Two equal rotary drives in a robot arm's wrist must be linked so that their axes cross at right angles. The arm handles ropes on a ship's deck, in salt spray.

Datum: the first drive's output face and axis. That face is 140 mm across, with eight M12 threads on a 100 mm circle and a 50 mm cable bore. The second drive has a 220 mm flange with four M12 bolts on a 190 mm circle. Behind the flange are a gear case, 150 mm across and 90 long, and a motor, 110 across and 130 long; these point back over the first drive. A socket must still reach the eight bolts from the side.

Peak torque is 2 kNm from either drive; the brakes slip at 3 kNm. In normal work about 110 kg hangs 0.4 m out. Four a year.

An angle does this job with one fold and no weld, so I cut a 240 mm wide strip from 12 mm S355, fold it at 25 mm inside radius, and drill it for both drives afterwards. Then it is painted against the salt, with both drives' seats and the threads masked, so that the bolted joints grip.

The foot runs 80 mm behind the first axis, which covers the output face by 10 mm. It has the 50 mm cable hole and eight 13.5 mm holes. The upright's outer face is 190 mm ahead of the axis and carries the second flange with 10 mm to spare each side; it has a 152 mm bore and four M12 threads.

The second axis is 190 mm up. That leaves 103 mm between gear case and foot, room for bolt heads and a socket.

Torque twists the plate at the fold: 3 × 2 kNm / (240 × 12²) = 174 MPa of shear, under the 205 MPa at yield. At the brakes' 3 kNm it would be 260 MPa, so a hard collision can bend the bracket. I accept that; the hanging load needs only about 0.4 kNm.

The model, in CadQuery:

```python
"""Wrist bracket."""

import math
import cadquery as cq

THREAD = {3: (0.5, 3.2, 5.5, 2), 6: (1, 6.6, 10, 4), 8: (1.25, 9, 13, 5.3), 12: (1.75, 13.5, 18, 7.5), 16: (2, 17.5, 24, 10), 20: (2.5, 22, 30, 12.5), 24: (3, 25, 36, 15), 30: (3.5, 33, 46, 18.7), 36: (4, 39, 55, 22.5)}
DRIVES = {
    "large": ((1000, 60), (48, 930, 24), (820, 330), (320, 420), (860, 80), (24, 780, 36)),
    "medium": ((720, 50), (24, 660, 24), (580, 260), (240, 330), (560, 70), (20, 490, 30)),
    "small": ((500, 40), (10, 450, 24), (390, 200), (180, 260), (380, 60), (14, 320, 24)),
    "wrist": ((220, 18), (4, 190, 12), (150, 90), (110, 130), (140, 30), (8, 100, 12)),
    "winch": ((500, 40), (6, 450, 20), (390, 200), (280, 380), (380, 60), (6, 320, 20)),
}
HOLLOW = 50
BRACKET_T, BRACKET_R, BRACKET_REACH, BRACKET_HEEL, BRACKET_H, BRACKET_W = 12, 25, 190, 80, 190, 240


def circle(ring):
    count, across_ = ring[:2]
    return [(across_ / 2 * math.cos(a), across_ / 2 * math.sin(a)) for a in (math.tau * (k + 0.5) / count for k in range(count))]


half, inner = BRACKET_W / 2, BRACKET_REACH - BRACKET_T
BRACKET_SEAT = cq.Workplane("YZ", origin=(inner, 0, BRACKET_H))
clear, tapped = DRIVES["wrist"][5], DRIVES["wrist"][1]

bracket = (
    cq.Workplane("XZ")
    .polyline([(-BRACKET_HEEL, 0), (BRACKET_REACH, 0), (BRACKET_REACH, BRACKET_H + half), (inner, BRACKET_H + half), (inner, BRACKET_T), (-BRACKET_HEEL, BRACKET_T)])
    .close()
    .extrude(half, both=True)
    .edges(cq.selectors.NearestToPointSelector((inner, 0, BRACKET_T)))
    .fillet(BRACKET_R)
    .edges(cq.selectors.NearestToPointSelector((BRACKET_REACH, 0, 0)))
    .fillet(BRACKET_R + BRACKET_T)
)
bracket = (
    bracket
    .cut(cq.Workplane("XY").circle(HOLLOW / 2).extrude(BRACKET_T))
    .cut(cq.Workplane("XY").pushPoints(circle(clear)).circle(THREAD[clear[2]][1] / 2).extrude(BRACKET_T))
    .cut(BRACKET_SEAT.circle(DRIVES["wrist"][2][0] / 2 + 1).extrude(BRACKET_T))
    .cut(BRACKET_SEAT.pushPoints(circle(tapped)).circle(tapped[2] / 2).extrude(BRACKET_T, combine=False))
)

result = bracket
```
